Your part carries a track sprocket on the short plastic shaft of a gearmotor. All distances run outward from the chassis wall.

The shaft is 5.4 mm with two flats 3.7 mm apart, and ends at 7.0 mm. Its end has a hole for a 2 mm tapping screw (head 3.8 mm). The part turns, so it must stay clear of the wall.

The sprocket seats on a shoulder at 24.7 mm. From there its bore is 8.7 mm with flats at 7.2 mm, and is closed at 31.6 mm by a floor with a screw hole. The part must stop short of that floor. An M5 x 12 screw, its head resting at 33.7 mm, pulls the sprocket on. Between 15 and 24.7 mm the sprocket's hub leaves a 12 mm bore.

Torque reaches 0.08 N m at stall, in both directions. Up to 5 N of weight acts 30 mm from the wall. Both joints must come apart for repair. Plan for 8,000 a year.

Threads, flats and a true-running shoulder in a slim piece point to turned aluminium 6061, with the flats and socket milled afterwards.

The body is 11.5 mm, inside the 12 mm bore. A double-D socket, 5.45 x 3.75 mm and 6 mm deep, takes the torque on the shaft's flats. Its floor stops on the shaft's end, so the part always sits 1 mm off the wall. The socket's corners are drilled out to 1.2 mm because a cutter can't make them sharp.

The 2 mm floor has a 2.2 mm hole for the tapping screw, which drops in through the 4.2 mm core of the M5 thread. An M3 set screw on one flat takes up the play.

The outer end is a spigot of 8.5 mm with flats at 7.0 mm and 6.5 mm long. It ends at 31.2 mm, 0.4 mm short of the sprocket's floor, so the M5 screw clamps the sprocket on the shoulder.

CAD program (CadQuery, mm):

```python
"""Coupling: z runs outward from the socket's end, which sits 1 mm off the chassis wall."""

from math import sqrt
import cadquery as cq

CHAMFER = 0.4
M3 = 3.0
M5 = 5.0
M5_CORE = 4.2
DRILL_POINT = 0.3
CASE_W = 18.0
SHAFT_D = 5.4
SHAFT_FLATS = 3.7
SHAFT_L = 36.0
DECK_W = 75.0
SHEET = 2.0
TAB_IN = DECK_W / 2 - SHEET
TAB_OUT = DECK_W / 2
MOTOR_X = TAB_IN - CASE_W / 2
COUPLING_GAP, COUPLING_D, COUPLING_L = 1.0, 11.5, 23.7
SOCKET_PLAY = 0.05
SOCKET_LEAD = 0.3
SOCKET_RELIEF_D = 1.2
SET_SCREW_Z = 3.2
SHAFT_SCREW_CLEAR = 2.2
SOCKET_FLOOR = 2.0
SPIGOT_D, SPIGOT_FLATS, SPIGOT_L, SPIGOT_THREAD_L = 8.5, 7.0, 6.5, 11.0
COUPLING_X = TAB_OUT + COUPLING_GAP
SOCKET_D, SOCKET_FLATS, SOCKET_L = SHAFT_D + SOCKET_PLAY, SHAFT_FLATS + SOCKET_PLAY, MOTOR_X + SHAFT_L / 2 - COUPLING_X
SOCKET_CORNER = sqrt(SOCKET_D ** 2 - SOCKET_FLATS ** 2) / 2


def flatted(d, across, length):
    """A round bar with two flats, which face y."""
    x, y = sqrt(d ** 2 - across ** 2) / 2, across / 2
    return (
        cq.Workplane("XY")
        .moveTo(-x, -y)
        .lineTo(x, -y)
        .threePointArc((d / 2, 0), (x, y))
        .lineTo(-x, y)
        .threePointArc((-d / 2, 0), (-x, -y))
        .close()
        .extrude(length)
    )


def coupling_profile():
    """(r, z) of the outside, from the socket's end to the spigot's."""
    r, spigot, top = COUPLING_D / 2, SPIGOT_D / 2, COUPLING_L + SPIGOT_L
    return [(r - CHAMFER, 0), (r, CHAMFER), (r, COUPLING_L - CHAMFER / 2), (r - CHAMFER / 2, COUPLING_L), (spigot, COUPLING_L), (spigot, top - CHAMFER), (spigot - CHAMFER, top)]


top, seat = COUPLING_L + SPIGOT_L, SOCKET_L + SOCKET_FLOOR
# The shaft screw drops through the sprocket screw's thread and draws the socket's floor onto the shaft's end
bore = [(M5 / 2, top), (M5 / 2, top - SPIGOT_THREAD_L), (M5_CORE / 2, top - SPIGOT_THREAD_L), (M5_CORE / 2, seat), (SHAFT_SCREW_CLEAR / 2, seat), (SHAFT_SCREW_CLEAR / 2, 0)]
coupling = cq.Workplane("XZ").polyline(coupling_profile() + bore).close().revolve(360, (0, 0, 0), (0, 1, 0))

# The double-D socket takes the TT shaft, 5.4 with flats of 3.7; its corners are drilled out for the cutter
coupling = coupling.cut(flatted(SOCKET_D, SOCKET_FLATS, SOCKET_L))
coupling = (
    coupling.faces("<Z")
    .edges()
    .filter(lambda e: e.BoundingBox().xmax < SOCKET_D / 2 + SOCKET_LEAD)
    .chamfer(SOCKET_LEAD)
)
relief = (
    cq.Workplane("XZ")
    .polyline([(0, 0), (SOCKET_RELIEF_D / 2, 0), (SOCKET_RELIEF_D / 2, SOCKET_L), (0, SOCKET_L + DRILL_POINT * SOCKET_RELIEF_D)])
    .close()
    .revolve(360, (0, 0, 0), (0, 1, 0))
)
coupling = coupling.cut(
    cq.Workplane("XY")
    .rarray(2 * SOCKET_CORNER, SOCKET_FLATS, 2, 2)
    .eachpoint(lambda loc: relief.val().moved(loc))
)

# Two flats drive the sprocket
coupling = coupling.cut(
    cq.Workplane("XY", origin=(0, 0, COUPLING_L))
    .rarray(1, SPIGOT_FLATS + COUPLING_D, 1, 2)
    .rect(COUPLING_D, COUPLING_D)
    .extrude(SPIGOT_L)
)

# The set screw presses the shaft on the socket's far flat, which takes up the play
coupling = coupling.cut(
    cq.Workplane("XZ", origin=(0, 0, SET_SCREW_Z)).circle(M3 / 2).extrude(-COUPLING_D)
)

result = coupling
```
